First gear of a micro servo: it takes the motor's torque to a plastic wheel. The motor turns at 32,000 rpm unloaded at 6 V and stalls with 1.23 mN m at 7.4 V, in both directions.

Heights are from the motor's front face. The plain 1.0 mm shaft ends at 3.95 mm. The wheel has 23 teeth of module 0.2, 20 degrees, shifted by −0.35, and lies from 2.75 to 3.75 mm at 3.3 mm centres. We want a reduction of 2.3. The gear is fitted to the motor first, and then passes a 3.2 mm hole in the deck, whose top is at 1.3 mm. It runs inside a sealed, greased case. 50,000 a year. Our finest hob is module 0.3.

A reduction of 2.3 against 23 teeth needs ten teeth. They are shifted out by 0.35 module, which matches the wheel and leaves less undercut at the roots. The tips measure 2.54 mm and pass the 3.2 mm hole.

Our hobs don't go down to module 0.2, so the teeth come ready formed in drawn brass gear rod. The lathe cuts it to length and the bore is reamed. Brass is strong enough here: the tooth force is only 1.23 mN m / 1.0 mm = 1.2 N.

The bore is 0.985 mm, a 0.015 mm press on the plain shaft, with 0.33 mm of wall under the roots. The wheel needs only 1.0 mm of face, but the pinion is 2.3 mm long, so that the press has more than twice that length to grip. A 0.1 mm chamfer at one end of the bore leads it onto the shaft.

CAD program (FreeCAD, mm):

```python
"""Motor pinion, drawn upside down: the origin is the middle of its outer end, 3.9 mm above the motor's front face, and Z points to the motor.
z0 and z1 are heights in the servo's case, where the motor's front face is at 13.0."""

import math
import FreeCAD as App
import Part
from FreeCAD import Vector


class Gear:
    def __init__(self, module, teeth, shift, z0, z1):
        self.module = module
        self.teeth = teeth
        self.shift = shift
        self.z0 = z0
        self.z1 = z1


SHIFT = 0.35
MOTOR_PINION = Gear(0.2, 10, SHIFT, 14.6, 16.9)
PRESSURE_ANGLE = 20
BACKLASH = 0.01
BORE_CHAMFER = 0.1


def tip_r(gear):
    return gear.module * (gear.teeth / 2 + gear.shift + 1)


def root_r(gear):
    return gear.module * (gear.teeth / 2 + gear.shift - 1.25)


MOTOR_SHAFT = 1.0
MOTOR_PINION_BORE = MOTOR_SHAFT - 0.015     # pressed on


def polar(r, degrees):
    return Vector(r * math.cos(math.radians(degrees)), r * math.sin(math.radians(degrees)), 0)


def teeth(gear):
    """Involute teeth, the first one on +X."""
    angle, pitch = math.radians(PRESSURE_ANGLE), 360 / gear.teeth
    base, root, tip = gear.module * gear.teeth / 2 * math.cos(angle), root_r(gear), tip_r(gear)
    at_pitch = (math.pi / 2 + 2 * gear.shift * math.tan(angle) - BACKLASH / gear.module) / gear.teeth

    def half(r):
        roll = math.acos(min(base / r, 1))
        return math.degrees(at_pitch + math.tan(angle) - angle - math.tan(roll) + roll)

    foot = max(base, root)
    flank = (foot, (foot + tip) / 2, tip)
    edges = []
    for at in (k * pitch for k in range(gear.teeth)):
        if foot > root:
            edges.append(Part.LineSegment(polar(root, at - half(foot)), polar(foot, at - half(foot))).toShape())
        edges.append(Part.Arc(*[polar(r, at - half(r)) for r in flank]).toShape())
        edges.append(Part.Arc(polar(tip, at - half(tip)), polar(tip, at), polar(tip, at + half(tip))).toShape())
        edges.append(Part.Arc(*[polar(r, at + half(r)) for r in reversed(flank)]).toShape())
        if foot > root:
            edges.append(Part.LineSegment(polar(foot, at + half(foot)), polar(root, at + half(foot))).toShape())
        edges.append(Part.Arc(polar(root, at + half(foot)), polar(root, at + pitch / 2), polar(root, at + pitch - half(foot))).toShape())
    return Part.Face(Part.Wire(edges))


gear = MOTOR_PINION
bore = MOTOR_PINION_BORE
height = gear.z1 - gear.z0

wheel = teeth(gear).extrude(Vector(0, 0, height))
wheel = wheel.cut(Part.makeCylinder(bore / 2, height + 2, Vector(0, 0, -1)))
rim = [e for e in wheel.Edges if e.isClosed() and e.BoundBox.ZMin > height / 2]
wheel = wheel.makeChamfer(BORE_CHAMFER, rim)

result = wheel
Part.show(result)
```
